- Joins a drone's pusher motor to the rear end of its pod.
- Datum: motor axis; y sideways, z up.
- Pod end: printed nylon wall, about 59 high, with a 41 hole on the axis, widened to 51 sideways for the leads. Four M3 inserts at y ±35, z ±9. Air outlets begin at y ±53 and must stay open.
- Motor: base 48 across, four M4 threads, 4 deep, on a 30 circle at 45°. Its shaft end needs a free hole. Leads leave at y ±19 through 9 mm grommets.
- Screws for the motor go in from the pod's side.
- Torque 1.05 N m, 1.4 peak. Thrust about 35 N, forward into the pod.
- The motor runs hot; dust and damp from outside.
- 60 a year.

Nylon creeps under a bolt when it is warm, so the hot motor gets a metal plate and the pod's inserts sit away from it. A flat shape with holes suits laser-cut 6061, 2 mm thick and anodised.

The outline is a 52 mm disc behind the motor's base, with a strip 80 mm wide and 28 mm high for the four corner screws. It ends 13 mm short of the air outlets. The screws stand 36 mm from the axis, so the peak torque of 1.4 N m puts only 10 N on each. Thrust presses the plate onto the pod's wall and doesn't load the screws.

Two millimetres also suits an M4 × 6 screw, which then fills the motor's 4 mm thread. A 10 mm hole frees the shaft's end, and two 9 mm holes take the grommets for the phase leads and the sensor lead.

The part in CadQuery (millimetres):

```python
"""Firewall. Here x points up, y sideways and z aft along the motor's axis, from the pod's wall at z = 0."""

import math
import cadquery as cq

GROMMET_D = 9
CRUISE_MOTOR_BASE_D = 48
CRUISE_MOTOR_BOLT_CIRCLE = 30
LEAD_R = 19
SHAFT_HOLE = 10
FIREWALL_T = 2
FIREWALL_SCREWS = (18, 70)

half_x = (FIREWALL_SCREWS[0] + 10) / 2
half_y = (FIREWALL_SCREWS[1] + 10) / 2
disc_r = CRUISE_MOTOR_BASE_D / 2 + 2
disc_y = math.sqrt(disc_r**2 - half_x**2)  # where the disc meets the strip's sides

outline = (
    cq.Workplane("XY")
    .moveTo(half_x, -half_y)
    .lineTo(half_x, -disc_y)
    .threePointArc((disc_r, 0), (half_x, disc_y))
    .lineTo(half_x, half_y)
    .lineTo(-half_x, half_y)
    .lineTo(-half_x, disc_y)
    .threePointArc((-disc_r, 0), (-half_x, -disc_y))
    .lineTo(-half_x, -half_y)
    .close()
)

plate = (
    outline.extrude(FIREWALL_T)
    .edges("|Z")
    .fillet(4)
    .faces(">Z")
    .workplane(origin=(0, 0, FIREWALL_T))
    .tag("top")
    .hole(SHAFT_HOLE)
    .workplaneFromTagged("top")
    .pushPoints([(0, LEAD_R), (0, -LEAD_R)])
    .hole(GROMMET_D)
    .workplaneFromTagged("top")
    .polarArray(CRUISE_MOTOR_BOLT_CIRCLE / 2, 45, 360, 4)
    .hole(2 * 2.25)
    .workplaneFromTagged("top")
    .rarray(*FIREWALL_SCREWS, 2, 2)
    .hole(2 * 1.7)
)

result = plate
```
